At a robot's elbow a 34 mm conduit ends and its leads fan out. One bracket should hold the conduit's end and offer the user a signal socket and an air union.

Millimetres from the elbow axis: x forward, y across, z up. The bracket bolts to a boss at y −110, facing −y, with four M6 threads at x 60 ± 15, z 208 ± 19. The conduit lies across a bed centred at x −50, y −77, z 289, tilted 16° to the rear, under two saddles with four M6 screws on 62 × 29. The socket (M20×1) sits at x −89, y −71, z 243 and the union (M16×1) at x −80, y −71, z 213, both facing rearward and 17° down. An M5 earth stud goes at x 2, z 238. The conduit tugs as the elbow swings through 150°, and users pull plugs by hand. Dusty, splashed; 200 a year.

The brief asks for three faces at different angles: the boss, the conduit's bed and the connector panel. One sheet with two bends gives all three without a weld.

The main plate stands on the boss and reaches rearward. Its top edge is bent inward to make the bed, and its rear edge to make the panel. Each flange has 58 mm of flat, enough for the saddles' 29 mm spacing and for the socket's nut. The two bent edges stop 6 mm apart, so the flanges do not collide at the corner.

The sheet is 4 mm S235. It stays stiff when someone pulls a plug, and gives the fine threads of socket and union four full turns; lock nuts behind do the holding. The earth stud has its own M5 thread in the main plate.

The blank is cut by laser, bent on a 4 mm inside radius, then drilled and tapped, so the bends cannot distort the threads. Black paint follows, with the three threads masked and the inner face left bare for 12 mm round the earth stud. The earth lug is clamped there, and on paint it might not earth the bracket.

The model, in FreeCAD:

```python
"""Elbow bracket. From the elbow axis x runs forward and y up; z = 0 is the boss's face, the brief's y -110, and z points outward, the brief's -y."""

import math
import FreeCAD as App
import Part
from FreeCAD import Vector

Z = Vector(0, 0, 1)


def corners(length, width):
    return [(i * length / 2, j * width / 2) for i, j in ((1, 1), (-1, 1), (-1, -1), (1, -1))]


CLEARANCE = {3: 3.4, 4: 4.5, 5: 5.5, 6: 6.6, 8: 9, 10: 11, 12: 13.5, 16: 17.5, 20: 22}
SADDLE_PITCH = 62
SADDLE_SPACING = 29
CLAMP_SPOTS = corners(SADDLE_PITCH, SADDLE_SPACING)
BRACKET_SHEET = 4
BRACKET_BEND = 4
BRACKET_SPOTS = [(60 + u, 208 + v) for u, v in corners(30, 38)]
BRACKET_OUTLINE = [Vector(x, y, 0) for x, y in
                   [(88, 174), (88, 246), (20, 256), (-4, 272), (-10, 292), (-85, 270), (-87, 264), (-67, 198), (10, 174)]]
BRACKET_FLANGE = 58
BRACKET_EDGES = [(BRACKET_OUTLINE[k], BRACKET_OUTLINE[k + 1]) for k in (4, 6)]  # bent over: the top and the rear


def flange_face(a, b):
    """The middle of a flange's outer face: x along the bend, y up the flange, z outward."""
    way = (b - a).normalize()
    out = way.cross(Z)
    origin = (a + b) * 0.5 - Z * (BRACKET_BEND + BRACKET_FLANGE / 2) + out * (BRACKET_BEND + BRACKET_SHEET)
    return App.Placement(origin, App.Rotation(way, Z, out, "ZXY"))


BRACKET_TOP, BRACKET_REAR = [flange_face(a, b) for a, b in BRACKET_EDGES]
BRACKET_FRONT = App.Placement(Vector(0, 0, BRACKET_SHEET), App.Rotation())
# face, spots, diameter
BRACKET_HOLES = dict(saddles=(BRACKET_TOP, CLAMP_SPOTS, CLEARANCE[6]),
                     user=(BRACKET_REAR, [(-15, -6)], 20),  # tapped through, pitch 1
                     air=(BRACKET_REAR, [(16, -6)], 16),  # tapped through, pitch 1
                     earth=(BRACKET_FRONT, [(2, 238)], 5))  # tapped through, pitch 0.8


def cutters(face, spots, d):
    """Through holes in the sheet, along the normal of a face."""
    tools = []
    for x, y in spots:
        tool = Part.makeCylinder(d / 2, BRACKET_SHEET + 1, Vector(x, y, -BRACKET_SHEET - 0.5))
        tools.append(tool.transformed(face.toMatrix()))
    return tools


def bent_flange(start, end):
    """A quarter bend and its flange, along an edge of the sheet."""
    r, t = BRACKET_BEND, BRACKET_SHEET
    out = (end - start).normalize().cross(Z)

    def at(x, y):
        return start + out * x + Z * y

    def bend(radius):
        c = radius * math.sqrt(0.5)
        return Part.Arc(at(0, radius - r), at(c, c - r), at(radius, -r)).toShape()

    foot = -r - BRACKET_FLANGE
    profile = Part.Wire([
        bend(r + t),
        Part.LineSegment(at(r + t, -r), at(r + t, foot)).toShape(),
        Part.LineSegment(at(r + t, foot), at(r, foot)).toShape(),
        Part.LineSegment(at(r, foot), at(r, -r)).toShape(),
        bend(r),
        Part.LineSegment(at(0, 0), at(0, t)).toShape(),
    ])
    return Part.Face(profile).extrude(end - start)


sheet = Part.Face(Part.makePolygon(BRACKET_OUTLINE + BRACKET_OUTLINE[:1])).extrude(Z * BRACKET_SHEET)
bracket = sheet.multiFuse([bent_flange(start, end) for start, end in BRACKET_EDGES]).removeSplitter()

tools = cutters(BRACKET_FRONT, BRACKET_SPOTS, CLEARANCE[6])
for face, spots, d in BRACKET_HOLES.values():
    tools += cutters(face, spots, d)
bracket = bracket.cut(tools)

result = bracket
Part.show(result)
```
